A child switches a toy car on and off through this piece, which sits on the 3 x 3 mm stem of a latching switch. Heights are from the circuit board's top: the stem ends at 12 mm when out and moves down 2.5 mm, the switch's body ends at 7.2 mm, and the housing has a 7 mm round hole whose rim ends at 10.1 mm. It must still stand above that rim when pushed right in, let the switch's colour show, and stay on for good once our line has pressed it on; 50,000 a year.

Clear ABS, moulded in a polished tool, lets the stem's colour show. The cap is round, 6.4 mm at its foot, so it has 0.3 mm of play all round in the 7 mm hole.

The stem enters 2.1 mm. The cap's foot is then 9.9 mm above the board when out and 7.4 mm when pushed in, which clears the switch's body by 0.2 mm; a deeper socket would bring the foot down on it. With a height of 3.4 mm, the top is at 10.8 mm when pushed in, still 0.7 mm above the rim.

The socket is 3.1 mm square, loose on the stem, with a crush rib on each wall. The ribs are 0.08 mm tight across the stem and start with a ramp, so the cap goes on straight and then grips without glue. The top edge is rounded to 0.5 mm for the finger.

The part in build123d (millimetres):

```python
"""Button cap. Clear, pushed on the switch's stem. Its foot lies on z = 0, which is 9.9 above the board's top when the switch is out."""

import math
from build123d import *

FIT = 0.1  # play where one piece locates another
CRUSH, CREST, RIB_RAMP = 0.08, 0.2, 0.7  # over size at the ribs' lands, and at their sharp corners before the lands are taken off
CORNER = 0.5
DRAFT = 1
CAP_D = 6.4
CAP_H = 3.4
CAP_SOCKET = 2.1
SWITCH_STEM = 3  # stem width, along the rows
SWITCH_STEM_Y = 3  # stem width, across the rows
SIDES = (1, -1)  # opposite walls of the socket
ON = (Align.CENTER, Align.CENTER, Align.MIN)


def level(z):
    return Plane.XY.offset(z)


def drafted(height):
    """How far a wall of that height leans."""
    return height * math.tan(math.radians(DRAFT))


def crush_ribs(wide, deep, tight, z0, z1):
    """Four ribs on the walls round a bar of that size, each with a ramp at both ends; their lands lie on the section tight."""
    reach = (FIT + CREST) / 2
    with BuildPart() as part:
        for at in [(s * (wide + FIT) / 2, 0) for s in SIDES] + [(0, s * (deep + FIT) / 2) for s in SIDES]:
            for z, size in ((z0 - RIB_RAMP, reach / 5), (z0, reach), (z1, reach), (z1 + RIB_RAMP, reach / 5)):
                with BuildSketch(level(z)):
                    with Locations(at):
                        RegularPolygon(size, 4)
            loft(ruled=True)
        extrude(level(z0 - RIB_RAMP) * tight, z1 - z0 + 2 * RIB_RAMP, mode=Mode.SUBTRACT)
    return part.part


def post(d, z0, z1):
    """A round boss that is d across at its tip z1 and thickens toward its root z0."""
    with BuildPart() as part:
        with BuildSketch(Plane.XZ):
            Polygon((0, z0), (d / 2 + drafted(abs(z1 - z0)), z0), (d / 2, z1), (0, z1), align=None)
        revolve(axis=Axis.Z)
    return part.part


with BuildSketch() as tight:
    Rectangle(SWITCH_STEM - CRUSH, SWITCH_STEM_Y - CRUSH)
with BuildPart() as room:
    Box(SWITCH_STEM + FIT, SWITCH_STEM_Y + FIT, CAP_SOCKET, align=ON)
    add(crush_ribs(SWITCH_STEM, SWITCH_STEM_Y, tight.sketch, RIB_RAMP + FIT, CAP_SOCKET), mode=Mode.SUBTRACT)
with BuildPart() as part:
    add(post(CAP_D - 2 * drafted(CAP_H), 0, CAP_H))
    fillet(part.edges().sort_by(Axis.Z)[-1], CORNER)
    add(room.part, mode=Mode.SUBTRACT)

result = part.part
```
